This block splits a plasma channel from one throat into two parallel legs. Datum: centre of the throat face, z towards the legs.

- Throat face: an end plate with a 54 mm opening, M5 screws on 100 × 54, and an O-ring of 62 × 2.62 that needs a flat land.
- Legs at x ±50: 26 bore, 52 outside, ends at z 75. A lip, 29 outside, runs 4 further. Between block and leg goes an insulating ring, 38 outside and 3 thick, with a 2.62 O-ring round it; the metal gap must be 2.
- Magnetic cores round the legs: 62 inside, z 57 to 87. The gap belongs near mid-core.
- Cold plates on both sides, at y ±36: M5 at x ±23 and ±69, z 28.3.
- Each end, at x ±90, needs a view into the channel through a 24 × 3 window, its clamp on M4 at y ±18.

Fluorine plasma, up to 10 kW in the whole loop, vacuum. 1,000 a year.

Heat must get out and fluorine must not get in: 6061-T6, milled and hard anodised, does both. The body is 180 × 72 × 52 mm.

Two 25 mm branches rise at 30° from the throat and meet the 26 mm leg bores at 120°. The edges where bores meet are drawn sharp and must be blended by hand before coating; the flat floors of the throat and the leg bores keep square corners. The throat is 54 mm wide and lets a straight 25 mm cutter in at that angle, about 1 mm clear of the face.

Necks of 52 mm stand 21 mm high, inside the cores, and put the gap's middle 2 mm from mid-core. Each has a 1 mm deep seat for the ring, which then stands 2 mm proud and squeezes the O-ring by 24%. A 31 mm recess keeps 1 mm of space round the leg's lip.

A 10 mm sight hole runs from each end to the elbow, with a window pocket and seal groove. The side threads are blind and end over 7 mm from the channel.

The part in FreeCAD (millimetres):

```python
"""Upper block: the lower block with a window port at each end, for igniter and light sensor."""

import FreeCAD as App
import Part
from FreeCAD import Vector
from math import cos, radians, tan

# d, pitch, core
M4 = (4, 0.7, 3.3)
M5 = (5, 0.8, 4.2)
X, Y, Z = Vector(1, 0, 0), Vector(0, 1, 0), Vector(0, 0, 1)
SIDES = (-1, 1)


def grid(dx, dy):
    return [(i * dx / 2, j * dy / 2) for i in SIDES for j in SIDES]


def on(points, z, way=Z):
    return [(Vector(x, y, z), way) for x, y in points]


T = 2
PORT_Z = 33.3
PLATE_T = 18
BLOCK_L, BLOCK_W, BLOCK_H, BLOCK_R, NECK_H = 180, 72, 52, 3, 21
NECK_TOP = BLOCK_H + NECK_H
LEG_X, LEG_BORE, BRANCH_BORE, BRANCH_ANGLE, LEG_BORE_DEPTH = 50, 26, 25, 30, 35 + NECK_H
LEGS = [(s * LEG_X, 0) for s in SIDES]
ELBOW_Z, BRANCH_L = LEG_X * tan(radians(BRANCH_ANGLE)), LEG_X / cos(radians(BRANCH_ANGLE))
BRANCHES = [Vector(x, 0, ELBOW_Z) for x, _ in LEGS]
THROAT_D = 54
THROAT_DEPTH = 12
GLAND = 2
GROOVE_W = 3.5
WINDOW_SEAL = 14
RING_OD, RING_T, SEAT_PLAY, LIP_D, LIP_H, ARC_GAP = 38, 3, 0.2, 29, 4, 1
LIP_RECESS = LIP_D + 2 * ARC_GAP
LIP_RECESS_DEPTH = LIP_H - GLAND + ARC_GAP
BLOCK_Z = T + PLATE_T
LEG_D = 52
LEAD_IN = 0.4
BLOCK_HOLES = grid(100, 54)
BLOCK_TAP = 13
WINDOW_D, WINDOW_T, SIGHT_D = 24, 3, 10
CLAMP_HOLES = [(-18, 0), (18, 0)]
TAP_DEPTH = 11
TUBE_R = 15
FLANK_X, FLANK_Z = (-69, -23, 23, 69), PORT_Z + TUBE_R - BLOCK_Z


def bore(shape, places, d, depth):
    """Bore from each point, against the way its place faces."""
    for point, way in places:
        shape = shape.cut(Part.makeCylinder(d / 2, depth, point, way * -1))
    return shape


def boss(shape, places, d, height):
    for point, way in places:
        shape = shape.fuse(Part.makeCylinder(d / 2, height, point, way))
    return shape.removeSplitter()


def drilled_depth(thread, depth):
    d, pitch, core = thread
    return depth + 3 * pitch


def tap(shape, places, thread, depth):
    d, pitch, core = thread
    shape = bore(shape, places, core, drilled_depth(thread, depth))
    return bore(shape, places, d, depth)


def slab(length, width, height, radius):
    box = Part.makeBox(length, width, height, Vector(-length / 2, -width / 2, 0))
    corners = [e for e in box.Edges if abs(e.CenterOfMass.z - height / 2) < 0.001]
    return box.makeFillet(radius, corners)


def seal_groove(shape, point, way, inner):
    down = way * -1
    outside = Part.makeCylinder(inner / 2 + GROOVE_W, GLAND, point, down)
    inside = Part.makeCylinder(inner / 2, GLAND, point, down)
    return shape.cut(outside.cut(inside))


FLANK_HOLES = [(Vector(x, s * BLOCK_W / 2, FLANK_Z), Y * s) for s in SIDES for x in FLANK_X]
SIGHTS = [(Vector(s * BLOCK_L / 2, 0, ELBOW_Z), X * s) for s in SIDES]


def make_lower_block():
    """Two branches rise from the throat at z = 0 to the legs: a third of the hexagonal loop."""
    block = slab(BLOCK_L, BLOCK_W, BLOCK_H, BLOCK_R)
    block = boss(block, on(LEGS, BLOCK_H), LEG_D, NECK_H)
    block = bore(block, on([(0, 0)], THROAT_DEPTH), THROAT_D, THROAT_DEPTH)
    block = bore(block, on(LEGS, NECK_TOP), LEG_BORE, LEG_BORE_DEPTH)
    block = bore(block, on(LEGS, NECK_TOP), LIP_RECESS, LIP_RECESS_DEPTH)
    block = bore(block, on(LEGS, NECK_TOP), RING_OD + SEAT_PLAY, RING_T - GLAND)
    rims = [e for e in block.Edges if abs(e.CenterOfMass.z - NECK_TOP) < 0.001]
    block = block.makeChamfer(LEAD_IN, rims)
    for way in BRANCHES:  # where bores meet, the edges are blended by hand before coating
        block = bore(block, [(Vector(0, 0, 0), way * -1)], BRANCH_BORE, BRANCH_L)
    return tap(block, on(BLOCK_HOLES, 0, Z * -1) + FLANK_HOLES, M5, BLOCK_TAP)


block = make_lower_block()
block = bore(block, SIGHTS, SIGHT_D, BLOCK_L / 2 - LEG_X)
block = bore(block, SIGHTS, WINDOW_D + SEAT_PLAY, WINDOW_T)
for point, way in SIGHTS:
    block = seal_groove(block, point - way * WINDOW_T, way, WINDOW_SEAL)
    clamps = [(point + Vector(0, y, z), way) for y, z in CLAMP_HOLES]
    block = tap(block, clamps, M4, TAP_DEPTH)

result = block.removeSplitter()
Part.show(result)
```
